- A large idler gear in a robot's lift turns round this piece, while a camera looks down through its middle.
- Heights are from the top of the aluminium base it stands on. The base has a 76 mm bore and four M5 threads on an 88 mm circle.
- The gear's thin ball bearing is 100 × 125 × 13. Its lower face must lie 9 high. Its inner ring is 108 mm across outside and stands still.
- A steel ring, 107 outside and 68 inside, closes the bearing from above. The same M5 screws pass through it.
- The camera needs the full 68 mm.
- The gear's teeth push sideways with about 0.85 kN, at up to 36 rpm.
- 300 a year; dry, some grease.

Everything here is round and concentric, so it is turned from 6061-T6 and the four screw holes are drilled afterwards. The sideways load is small for a seat 100 mm across, and aluminium matches the base.

- A spigot 4 deep, 0.04 under the 76 mm bore, centres the hub.
- A 107 mm flange, 9 high, sets the bearing's level. It supports the inner ring and stays clear of the turning parts.
- The 100 mm seat ends 0.2 below the bearing's top. The closing ring therefore presses on the inner ring and not on the hub.
- The bore is 68 all through, as the camera asks.

The 5.5 mm holes on the 88 circle leave 3.25 of wall to the bearing seat and 7.25 to the bore. Lead-ins on spigot and seat help assembly.

CAD program (FreeCAD, mm):

```python
"""Idler hub. The lower camera looks through its bore."""

import math
import FreeCAD as App
import Part
from FreeCAD import Vector

SKIRT_Z = 22
CLEAR = {3: 3.4, 4: 4.5, 5: 5.5, 6: 6.6, 8: 9}
PLAY = 0.04
LEAD_IN = 0.5
BASE_T = 6
FLOOR = SKIRT_Z + BASE_T
GEAR_L = 25
GEAR_FACE = 16
LIFT_BASE_T = 25
GEAR_Z = FLOOR + LIFT_BASE_T
IDLER_BEARING = (100, 125, 13)
SIGHT_D = 68
SIGHT_PILOT = 76
HUB_PCD = 88
HUB_SHOULDER = 107
IDLER_Z = GEAR_Z + GEAR_L - GEAR_FACE


def polar(r, angle):
    return r * math.cos(math.radians(angle)), r * math.sin(math.radians(angle))


def circle_of(count, pcd, start=0.0):
    return [polar(pcd / 2, start + 360 * k / count) for k in range(count)]


def half_section(*corners):
    """What is revolved about z. Each corner is (r, z), or (r, z, chamfer)."""
    points = []
    for k, (r, z, *size) in enumerate(corners):
        here = Vector(r, 0, z)
        sides = [Vector(c[0], 0, c[1]) - here for c in (corners[k - 1], corners[(k + 1) % len(corners)])]
        points += [here + side.normalize() * size[0] for side in sides] if size else [here]
    return Part.Face(Part.makePolygon(points + [points[0]]))


def drill(shape, places, d, top, depth=None):
    """Holes down from z = top, right through unless a depth is given."""
    depth = depth or 300
    return shape.cut([Part.makeCylinder(d / 2, depth, Vector(x, y, top - depth)) for x, y in places])


HUB_HOLES = circle_of(4, HUB_PCD)

bore, pilot, seat, shoulder = SIGHT_D / 2, (SIGHT_PILOT - PLAY) / 2, IDLER_BEARING[0] / 2, IDLER_Z - GEAR_Z
top = shoulder + IDLER_BEARING[2] - 0.2
profile = half_section((bore, -4), (pilot, -4, LEAD_IN), (pilot, 0), (HUB_SHOULDER / 2, 0), (HUB_SHOULDER / 2, shoulder), (seat, shoulder),
                       (seat, top, LEAD_IN), (bore, top))
hub = profile.revolve(Vector(0, 0, 0), Vector(0, 0, 1), 360)
hub = drill(hub, HUB_HOLES, CLEAR[5], top)

result = hub
Part.show(result)
```
